A cable bundle passes down through the hollow shoulder of a robot arm, inside a shaft that spins at 3,000 rpm. This part keeps the two apart. It stays with the arm.

Heights count from the floor of the recess in the arm's underside.
- The arm above has a 27.2 mm hole, 5 mm long.
- The hub below has a 27.2 mm bore. A 33.2 mm counterbore in its top leaves 3 mm of height under the arm.
- The spinning shaft begins 9 mm below the datum with a 29 mm bore, widens further down, and ends 140 mm below.
- The bundle is 12 mm across and twists by 130 degrees each way. Its plugs need a 17 mm passage.
- It must not touch the shaft, nor wear the braid.
- 400 a year.

The shaft's 29 mm bore and the plugs' 17 mm leave room for a thin tube. I make it 27 mm outside and 23 mm inside. That gives a 2 mm wall and 1 mm of air to the shaft all round.

It runs from 7 mm above the datum to 146 mm below, so it ends 6 mm beyond the spinning shaft and the bundle cannot swing against its edge.

A tube held only at its top could lean across that 1 mm. So it has a 33 mm collar, 3 mm thick, which fills the height between hub and arm and holds the tube square. The collar's thickness is the size to watch. No screws are needed.

Acetal slides well on braid and does little harm if the shaft should touch it. It is drilled and turned from rod. Both ends of the bore are rounded to 1 mm, where the bundle bends over them.

CAD program (build123d, mm):

```python
"""Shoulder sleeve."""

import math
from types import SimpleNamespace as Sizes
from build123d import *

def polar(radius, degrees):
    return radius * math.cos(math.radians(degrees)), radius * math.sin(math.radians(degrees))


def bolt_circle(d, count, start=0):
    return [polar(d / 2, start + k * 360 / count) for k in range(count)]


J1 = Sizes(ratio=80, flange_d=115, flange_t=9, bolts=bolt_circle(102, 12), screw=4, hole=4.5, body_d=90, depth=27.5, output_z=21, input_z=-33.5,
           bore=29, shaft_d=35, seal_d=40, output_d=76, output_bolts=bolt_circle(57, 12), input_d=42, input_bolts=bolt_circle(35.5, 6),
           pin=polar(57 / 2, 45), keepers=bolt_circle(57, 2, 135))
HUB_SPIGOT_H = 3
SHOULDER_HUB = Sizes(d=126, rim=5, spigot_d=44, home=90, unit=J1, sleeve_d=27, sleeve_bore=23, collar_d=33, sleeve_l=146)
SLEEVE_TOP = 7
SLEEVE_LIP = 1
CUT = Mode.SUBTRACT
STANDING = (Align.CENTER, Align.CENTER, Align.MIN)
CENTRE = [(0, 0)]


def disc(d, z0, z1, mode=Mode.ADD, at=CENTRE):
    """A round step or bore between two heights, at each of the spots."""
    with Locations(*[(x, y, min(z0, z1)) for x, y in at]):
        Cylinder(d / 2, abs(z1 - z0), align=STANDING, mode=mode)


def rims(builder, *where):
    """The round edges at each (diameter, height)."""
    return [e for e in builder.edges().filter_by(GeomType.CIRCLE)
            if any(abs(2 * e.radius - d) < 1e-3 and abs(e.arc_center.Z - z) < 1e-3 for d, z in where)]


hub = SHOULDER_HUB

with BuildPart() as sleeve:
    disc(hub.sleeve_d, -hub.sleeve_l, SLEEVE_TOP)
    disc(hub.collar_d, -HUB_SPIGOT_H, 0)
    disc(hub.sleeve_bore, -hub.sleeve_l, SLEEVE_TOP, CUT)
    fillet(rims(sleeve, (hub.sleeve_bore, SLEEVE_TOP), (hub.sleeve_bore, -hub.sleeve_l)), SLEEVE_LIP)

result = sleeve.part
```
